- Joins a saddle to the lever that raises it, on a standing aid for users up to 120 kg. The saddle must come off for replacement.
- Datum: the middle of the lever's upright rear face. That face is a plate 44 wide and 78 high between the edges of two 3 mm side plates, flush with it, 50 over all.
- Four M8 screws come through from the lever's side, 10 mm to left and right and 28 mm above and below the datum. Each reaches 10 mm past the face.
- Behind, two upright ribs 8 mm thick carry the saddle. Their inner faces are 20 mm apart; they meet this part from 19 mm below to 17 mm above the datum.
- The user's 1,180 N acts 284 mm behind the face.
- 300 a year; indoor use.

The load makes 1,180 N × 284 mm = 335 N m, which tries to open the joint at the top. Taken about the lower edge, the upper pair of screws pulls about 4,870 N, or 2,440 N each. That is modest for M8.

The flange is a 50 × 78 mm plate of S355, 10 mm thick. The screws reach 10 mm past the joint, so they fill the thread and end flush. A nut would be hard to reach beside the ribs. Between the upper screws and the ribs' top the lever is 11 mm: 4,870 N × 11 mm over a width of 50 gives about 64 MPa.

At 50 mm wide, it also bears on the edges of both side plates, which steadies the saddle sideways.

Outline and holes are laser-cut. The threads are tapped after the ribs are welded on, so weld heat and spatter can't spoil them.

The part in CadQuery (millimetres):

```python
"""Saddle flange."""

import cadquery as cq

SIDES = (1, -1)  # left, right
ARM_HALF = 25
BRIDGE_T = 10
BRIDGE_Z = (450, 528)
BRIDGE_HOLES = [(s * 10, z) for s in SIDES for z in (461, 517)]

BRIDGE_MID = (0, sum(BRIDGE_Z) / 2)

result = (
    cq.Workplane("XY")
    .box(2 * ARM_HALF, BRIDGE_Z[1] - BRIDGE_Z[0], BRIDGE_T, centered=(True, True, False))
    .edges("|Z")
    .fillet(4)
    .faces(">Z")
    .workplane(origin=(0, 0, BRIDGE_T))
    .pushPoints([(x - BRIDGE_MID[0], z - BRIDGE_MID[1]) for x, z in BRIDGE_HOLES])
    .hole(8)
)
```
